- Two scissor blades turn about this piece, and the screw that presses them together threads into it.
- Heights in mm from the outer face of the lower handle.
- Lower handle, aluminium: recess 6.1 across from 0 to 1.5, then a 4.5 hole. The piece must sit flush and not turn when the screw is set.
- Blades, hardened steel: 4.5 holes, from 2.0 to 6.2. Play wanted: 0.02 to 0.06.
- Spring washers above the upper blade come down to 6.5 once everything has worn; they must never touch this piece.
- Screw: M3, entering from above and reaching down to 1.9; pulls with 21 N.
- Hair caught near the pivot loads the upper blade's hole with 170 N sideways.
- Oiled daily, otherwise wet and unsealed.
- 20,000 a year.

This is a small round part with a close running fit, so it is turned from bar, in stainless 303, which cuts freely and stands the wet. The barrel and flange are turned in one chucking to keep them true to each other.

The barrel is 4.45 mm, which gives 0.05 mm of play in the blades. Its length of 6.4 mm carries the upper blade on about 2 mm, so 170 N makes 170/(4.45 × 2) = 19 MPa. It still ends 0.1 mm below the washers when all is worn, so the screw always acts on the springs.

The flange fills the 1.5 mm recess. Its rim is knurled to a mean of 6.12 mm, so the crests bite into the aluminium and stop it turning, while the screw's pull seats it harder. A 0.15 mm chamfer leads each diameter in. The M3 thread runs right through and leaves 0.7 mm of wall.

The model, in CadQuery:

```python
"""Pivot bush."""

import cadquery as cq

PIVOT_D = 4.5
RECESS_D, RECESS_DEPTH = 6.1, 1.5
SCREW_D = 3
JOURNAL_D = PIVOT_D - 0.05
FLANGE_D = RECESS_D + 0.02  # mean size of the knurl, whose crests are 0.13 tight
BUSH_L = 6.4  # ends short of the washers, so that the screw sets the pressure
EDGE_BREAK = 0.15

flange = (
    cq.Workplane("XY")
    .circle(FLANGE_D / 2)
    .extrude(RECESS_DEPTH)
    .faces(">Z")
    .edges()
    .chamfer(EDGE_BREAK)
)
journal = (
    cq.Workplane("XY")
    .circle(JOURNAL_D / 2)
    .extrude(BUSH_L)
    .faces(">Z")
    .edges()
    .chamfer(EDGE_BREAK)
)
bush = flange.union(journal).faces(">Z").workplane().hole(SCREW_D)

result = bush
```
